There's a grab bar at the front of our sweeper, carried on two arms that reach forward from a cross tube. Each arm needs a support down to the floor of the frame.

Heights are from the top face of that floor, which is a 2 mm steel sheet. The arm is 25 mm square steel tube with a 1.2 mm wall, and its underside is at 59. The support's centre is 44 mm ahead of the arm's root, and the bar's centre is 131.5 mm ahead of it. Somebody may heave the bar up with 350 N, all at one end. The sheet has a 6 mm vent hole at the support's centre. The finished frame is washed and stove-coated. We'll need 1,000 a year.

Heaving at the bar turns the arm about its root, so the support is in tension. With everything on one arm, and with the arm's root and the floor both taken as rigid, it carries 350 × (1 + 1.5 × 87.5 / 44) = 1,400 N.

A length of 25 × 25 × 1.2 mm square tube has 109 mm² of section, so the stress is about 13 MPa. Strength would allow much less. The size comes from the ends: the tube is as wide as the arm, so its sides are flush for welding, and at the foot it spreads the pull round 95 mm of edge where a bar would tug at one spot of a 2 mm sheet.

It is mild steel, sawn square at both ends to 59 mm, with no other work. The hollow stands over the vent hole, so wash water drains and hot air escapes in the oven.

The model, in OpenSCAD:

```openscad
// Crossbar leg, modelled lying along x: its foot is at x = 0, and x points up in the frame.
//
// BASE_Z (the sheet's underside) and BAR_Z (the arm's underside) are heights above the ground.

$fn = 96;

BASE_T = 2;
BAR = 25;
BAR_WALL = 1.2;
BAR_R = 3;
BAR_Z = 161;
BASE_Z = 100;
BASE_TOP = BASE_Z + BASE_T;
LEG_L = BAR_Z - BASE_TOP;

module rounded_square(size, r) {
    offset(r = r)
        square(size - 2 * r, center = true);
}

module tube(length) {
    rotate([90, 0, 90])
        linear_extrude(height = length)
            difference() {
                rounded_square(BAR, BAR_R);
                rounded_square(BAR - 2 * BAR_WALL, BAR_R - BAR_WALL);
            }
}

tube(LEG_L);
```
